The push handle of a 140 kg therapy cart is a hollow plastic grip that needs a load-bearing core. The core is welded onto four steel feet, each 24 mm long, in two rows 72 mm apart; their top faces span 127 to 177 mm from the cart's middle on either side. Taking the front row's middle as zero, the hollow of the grip runs across the cart between 262 and 292 mm. The cover's side walls lie 185 mm from the middle and its inner corners have a radius of about 103 mm. A hand may lift or lean with 500 N at the centre of the grip. 200 a year.

A bow that follows the inside of the cover takes the hand's load straight to the feet. I bend it in one piece from 20 x 2 mm steel tube, which welds to the feet and needs only a bending former.

The legs run 169 mm from the middle, so they rest on the feet and stay 6 mm off the side walls. The cross part's axis lies at 274.5 mm, inside the hollow. Both bends have an 80 mm radius, four times the tube's diameter, and keep about 4 mm from the cover's corners. The ends stop flush with the front feet.

Each leg carries 250 N. From the edge of the rear foot the lever is 190.5 mm, so the bending moment is 47.6 N m. Divided by 464 mm³ that is 103 MPa, under half of the steel's 235 MPa, which leaves room for the twist that the corners add.

The part in build123d (millimetres):

```python
"""Handle bar. A steel bow inside the plastic grip, which takes the hand's load to the feet.

x = 0 lies 254 mm ahead of the front feet's middle, and the grip lies toward -x; y = 0 is the cart's middle, and z = 0 the tube's axis.
"""

from build123d import *

HANDLE_D = 20
HANDLE_WALL = 2
HANDLE_X = (-528.5, -242)
HANDLE_Y = 169
HANDLE_R = 80

tail, end = HANDLE_X
with BuildPart() as piece:
    with BuildLine() as path:
        FilletPolyline((end, -HANDLE_Y), (tail, -HANDLE_Y), (tail, HANDLE_Y), (end, HANDLE_Y), radius=HANDLE_R)
    with BuildSketch(Plane.YZ.offset(end)), Locations((-HANDLE_Y, 0)):
        Circle(HANDLE_D / 2)
        Circle(HANDLE_D / 2 - HANDLE_WALL, mode=Mode.SUBTRACT)
    sweep(path=path.wire())

result = piece.part
```
